A locked pair of pliers has to be freed by one finger, and this lever does it. It rocks inside the moving handle on a 2.85 mm pin, which is the datum; y runs along the handle towards its free end, and x towards the handle's floor.

The handle is 8.6 mm wide inside. Its floor lies at x = 6.8 at y = -23, x = 10 at y = 5 and x = 13.6 at y = 40. Beyond y = 25 its walls rise from the floor no further than x = 7.

A 4 mm thick link has a hump that presses towards the floor with 160 N, 12 mm in front of the pin. The lever lies between hump and floor as the link's stop, and must lift the hump when its tail is pressed through 22°. The finger acts about 50 mm behind the pin and may need no more than 100 N. Oil and damp are normal. Yearly need: 200,000.

The lever ratio comes first. With the hump 12 mm from the pin and the finger at 50 mm, 160 N needs 160 × 12/50 = 38 N before friction, which leaves the rest of the 100 N for friction.

I press it from 1.5 mm 16MnCr5 as an open channel 8.2 mm wide, 0.2 mm clear of the handle on each side. Inside it is 5.2 mm wide, so the 4 mm hump sits between its walls, on the rounded corners of its floor. The nose is bent to lie on the handle's floor and reaches 24 mm from the pin. As the lever rocks, the lift can move from near the pin out to the tip, trading force for stroke.

Past the handle's high walls the tail widens to a spoon 10.4 mm across. Its open side faces the finger, which bears on two rims only 1.5 mm thick, 3 mm in all of the spoon's 10.4 mm. Square edges would dig into the finger, so I round them to 0.5 mm in the press, before hardening, from 30 mm behind the pin to the turn at the tail's end. It ends about 59 mm from the pin. The pin hole is pierced at 3 mm. Case hardening resists the hump's rubbing, and nickel keeps off rust.

The model, in FreeCAD:

```python
"""Release lever.

The origin is on the pin's axis. At rest the lever's y is turned 13 degrees from the handle's,
with the tail away from the handle's floor.
"""

import math

import FreeCAD as App
import Part
from FreeCAD import Vector

SHEET = 1.5
SMALL_PIN = 3
OPEN_DEPTH = 40  # deeper than the lever's walls reach, so that the channel is open
HANDLE_HALF = 5.8
LEVER_FLOOR, LEVER_HALF, LEVER_CORNER = 3.8, HANDLE_HALF - SHEET - 0.2, 3
LEVER_NOSE = [(0.6, -27), (LEVER_FLOOR, -14, 15)]  # lies on the handle's floor, under the link's hump
SPOON = [(16, LEVER_HALF, LEVER_CORNER), (28, 4.3, 3.5), (40, 4.9, 4.4), (52, 5.2, 4.9), (64, 5.2, 4.9)]
LEVER_EDGE = [(8, -24), (-0.9, -24, 1), (-0.5, -14, 10), (-3.5, -4, 8), (-3.5, 3, 8), (-0.3, 15, 40),
              (-2.9, 47, 45), (0.6, 59, 4), (8, 59.5)]
RIMS = [(-6, 30), (5, 30), (5, 54), (-6, 63.2)]  # the stretch under the finger, ending square to the rims
RIM_ROUND = 0.5
KNOB_D = 16


def outline(corners):
    """A closed wire from its corners, each (x, y) or (x, y, radius)."""
    points = [Vector(c[0], c[1], 0) for c in corners]
    bends = []  # the points that the wire passes at each corner: one, or an arc's three
    for i, (x, y, *radius) in enumerate(corners):
        point = points[i]
        if not radius:
            bends.append([point])
            continue
        back = (points[i - 1] - point).normalize()
        ahead = (points[(i + 1) % len(points)] - point).normalize()
        half_angle = back.getAngle(ahead) / 2
        reach = radius[0] / math.tan(half_angle)
        middle = (back + ahead).normalize() * (radius[0] / math.sin(half_angle) - radius[0])
        bends.append([point + back * reach, point + middle, point + ahead * reach])
    edges = []
    for i, bend in enumerate(bends):
        edges.append(Part.LineSegment(bends[i - 1][-1], bend[0]).toShape())
        if len(bend) == 3:
            edges.append(Part.Arc(*bend).toShape())
    return Part.Wire(edges)


def plate(corners):
    """The outline's inside, extruded by KNOB_D to both sides."""
    face = Part.Face(outline(corners)).translated(Vector(0, 0, -KNOB_D))
    return face.extrude(Vector(0, 0, 2 * KNOB_D))


def along_z(edge):
    return abs(edge.tangentAt(edge.FirstParameter).z) > 0.99


def lever_body(wall):
    """The release lever as a solid, or with wall the room in it: bent nose, straight channel, spoon."""
    channel_end = SPOON[0][0] + wall  # the inset brings it back to the spoon's start
    profile = Part.Face(outline([*LEVER_NOSE, (LEVER_FLOOR, channel_end), (-OPEN_DEPTH, channel_end),
                                 (-OPEN_DEPTH, LEVER_NOSE[0][1])]))
    if wall:
        profile = profile.makeOffset2D(-wall)
    half_width = LEVER_HALF - wall
    channel = profile.translated(Vector(0, 0, -half_width)).extrude(Vector(0, 0, 2 * half_width))
    bottom_edges = [e for e in channel.Edges if not along_z(e) and e.CenterOfMass.x > -5]
    channel = channel.makeFillet(LEVER_CORNER - wall, bottom_edges)

    sections = []
    x_min, x_max = LEVER_FLOOR - OPEN_DEPTH + wall, LEVER_FLOOR - wall
    for y, half, corner in SPOON:
        z, radius = half - wall, corner - wall
        section = outline([(x_min, -z, radius), (x_max, -z, radius), (x_max, z, radius), (x_min, z, radius)])
        section.Placement = App.Placement(Vector(0, y, 0), App.Rotation(Vector(1, 0, 0), 90))
        sections.append(section)
    spoon = Part.makeLoft(sections, True, False, False, 8)
    return channel.fuse(spoon)


pin_hole = Part.makeCylinder(SMALL_PIN / 2, 2 * KNOB_D, Vector(0, 0, -KNOB_D))
lever = lever_body(0).cut(lever_body(SHEET)).common(plate(LEVER_EDGE)).cut(pin_hole)

# The finger bears on the spoon's rims, so their edges are rounded there
stretch = plate(RIMS)
rounded = lever.common(stretch)
rims = [f for f in rounded.Faces
        if isinstance(f.Surface, (Part.Plane, Part.Cylinder)) and f.CenterOfMass.x < 1]  # the rims alone
rounded = rounded.makeFillet(RIM_ROUND, [e for f in rims for e in f.Edges if not along_z(e)])

result = lever.cut(stretch).fuse(rounded)
Part.show(result)
```
